A half turn of this knob locks a surveying instrument into its levelling base. It drives a small steel crank, which has its own stops at both ends.

Distances are from the base's outer face, outward along the crank's axis. The shaft is 6 mm across and knurled, and ends at 9 mm. From 3 mm outward it has a flat, 2 mm from the axis. A wave washer of 12 mm outside diameter lies on the base's face and needs 0.9 mm between face and knob.

Turning takes about 0.1 N m, often with wet gloves, and the user should see at a glance whether it is locked. When the base is tilted fully, the plate below comes within 14 mm of the axis. Outward there is free room. It meets rain, mud and sun from -20 to +50 °C. Make it for 1,500 a year.

A wing gives the fingers a lever, which a round knob would not. It is 26 mm long and 11 mm thick. At that length 0.1 N m needs about 4 N at each end. The rounded corners turn on a radius of 13.5 mm, just inside the 14 mm allowed.

It is moulded in glass-filled PA6, which is stiff enough to hold a knurl. The mould parts at the inner face, and the sides have 2 degrees of draft.

The bore is 5.94 mm, so the 6 mm knurl presses in. Its outer part is D-shaped to take the shaft's flat, so torque does not depend on the press fit alone. The back starts at 0.9 mm, which sets the washer's room.

Two pockets from the back leave walls of about 2 mm, so the thick wing does not sink as it cools. The wing looks alike at both stops; a 3 mm hole near one end tells them apart. Left open, it would be a dark hole in a black wing, which does not show at a glance, so a white plug is glued into it, flush with the face. The hole runs through the 2 mm wall into a pocket, so the plug is 3 mm across and 2 mm long. It is of ASA, which keeps its colour in the sun.

The plug alone does not say which end means locked. The base's designer is therefore asked for a white 3 mm dot in paint, 7.5 mm to the right of the axis, seen from outside, and 10 mm above it, which is 3 mm clear of the wing. When the knob is locked, the plug stands straight below the dot; when it is open, the plug is 15 mm further left.

The model, in FreeCAD:

```python
"""Lock knob, in its locked position. z runs outward along the crank's axis and y is up.

z = 0 is the instrument's upright axis, so the base's outer face lies at z = 53. A "radius" in the comments is a z.
"""

import math
import FreeCAD as App
import Part
from FreeCAD import Vector

SIDES = (1, -1)
KNURL_FIT = 0.99  # a moulded bore against the knurl that is pressed into it
CAM_RUN_D = 9.15
CAM_KNURL_D = 6
CAM_BOSS = (45, 53, 16, 26)  # from and to in radius, width, underside
CLIP_AT = CAM_BOSS[0] - 0.8
LOCK_CAM = ([(CAM_RUN_D, 39), (CAM_RUN_D, CLIP_AT), (6, CLIP_AT), (6, CAM_BOSS[0]), (CAM_RUN_D, CAM_BOSS[0]), (CAM_RUN_D, 52), (CAM_KNURL_D, 52), (CAM_KNURL_D, 61.5), (5.2, 62)], [])
CAM_FLAT = (56, 2)
LOCK_KNOB = (26, 11, 53.9, 64)  # wide, high, from and to in radius
LOCK_KNOB_HOLE = (7.5, 3)  # in its face, for a white plug: off centre, and across


def oblong(width, height, radius, at):
    """A wire round a rectangle with rounded corners, centred on a point."""
    arcs = []
    for a, b, start in ((1, -1, 270), (1, 1, 0), (-1, 1, 90), (-1, -1, 180)):
        centre = at + Vector(a * (width / 2 - radius), b * (height / 2 - radius), 0)
        arcs.append(Part.makeCircle(radius, centre, Vector(0, 0, 1), start, start + 90))
    edges = []
    for arc, after in zip(arcs, arcs[1:] + arcs[:1]):
        edges += [arc, Part.makeLine(arc.Vertexes[-1].Point, after.Vertexes[0].Point)]
    return Part.Wire(edges)


def tapered_block(width, height, radius, at, length, draft):
    """A rounded block that narrows by its draft on the way up."""
    inset = length * math.tan(math.radians(draft))
    bottom = oblong(width, height, radius, at)
    top = oblong(width - 2 * inset, height - 2 * inset, radius - inset, at + Vector(0, 0, length))
    return Part.makeLoft([bottom, top], True, True)


wide, high, near, far = LOCK_KNOB
knob = tapered_block(wide, high, 2, Vector(0, 0, near), far - near, 2)
for s in SIDES:
    knob = knob.cut(tapered_block(5.6, high - 4, 1.2, Vector(s * 8.2, 0, near), far - near - 2, 2))
knob = knob.cut(Part.makeCylinder(CAM_KNURL_D * KNURL_FIT / 2, LOCK_CAM[0][-1][1] - near, Vector(0, 0, near)))
knob = knob.cut(Part.makeCylinder(LOCK_KNOB_HOLE[1] / 2, 3, Vector(LOCK_KNOB_HOLE[0], 0, far - 3)))
flat_y, flat_z = CAM_FLAT[1] - 0.04, CAM_FLAT[0] + 0.2
knob = knob.fuse(Part.makeBox(6, 3.5 - flat_y, far - 1 - flat_z, Vector(-3, flat_y, flat_z))).removeSplitter()

result = knob
Part.show(result)
```
